- Job: the radial arm of a multicopter's frame, from the central hub to the front or rear pod. It carries one rotor pair on the way.
- Datum: the craft's centre, measured outward along the arm.
- Inner end: sits at 14 mm, over a 40 mm long spigot that will be made to suit.
- Clamps with a 22 mm bore, 8 mm wide, grip it at 96, 605 and 742 mm. A motor saddle of the same bore, 60 mm long, grips it at 350 mm.
- 3 mm dowels enter from above at 29, 376.5 and 605 mm and set the fittings' angles. They must not reach the lower wall.
- Load: 26 N upward at the pod (700 mm), held at the hub.
- Flexing should be small, since the flight controllers feel it.
- Outdoors, in light rain.
- 24 a year.

The clamps fix the outside at 22 mm, which leaves alloy, wall and length. Drawn 6061-T6 tube needs only a saw and a drilling jig.

Bending is worst at the first dowel, 29 mm out: 26 N × 0.67 m = 17 N m. With a 1.5 mm wall and the hole taken out, about 400 mm³ of section modulus remains, so the stress is 43 MPa against a yield of 276. Strength would allow less. I keep 1.5 mm for stiffness: it bends 30% less than a 1 mm wall, and the tube still weighs only 0.19 kg.

The length is 742 mm, so the tube ends 10 mm past the face of the last clamp. Three 3.1 mm holes go through the upper wall only, at 15, 362.5 and 591 mm from the inner end. One jig drills them all, which puts the dowels in line. Anodising follows.

The model, in CadQuery:

```python
"""Cross tube. Its z runs outward from the inner end, which lies 14 mm from the craft's centre, and its y points up."""

import cadquery as cq

FRAME = 1400
POD_AT = FRAME / 2
TUBE = 22
CROSS_WALL = 1.5
HUB_CROSS = 28
CROSS_START = HUB_CROSS / 2
CROSS_END = POD_AT + 56
DOWEL = 3
DOWEL_PLAY = 0.1
DOWEL_IN = 15
DOWEL_HOLE = DOWEL + DOWEL_PLAY
POD_CLAMPS = [(95, 180), (42, 0), (32, 90), (88, 90), (32, 270), (88, 270)]  # the first is keyed to its tube
ARM = 350
SADDLE_SCREW_X = 26.5


def tube(diameter, wall, length):
    return cq.Workplane("XY").circle(diameter / 2).circle(diameter / 2 - wall).extrude(length)


CROSS_HOLES = [(DOWEL_HOLE, r - CROSS_START) for r in (CROSS_START + DOWEL_IN, POD_AT - ARM + SADDLE_SCREW_X, POD_AT - POD_CLAMPS[0][0])]
diameter = TUBE
wall = CROSS_WALL
length = CROSS_END - CROSS_START
holes = CROSS_HOLES

shank = tube(diameter, wall, length)
for d, at in holes:
    shank = shank.cut(cq.Workplane("ZX").center(at, 0).circle(d / 2).extrude(diameter))

result = shank
```
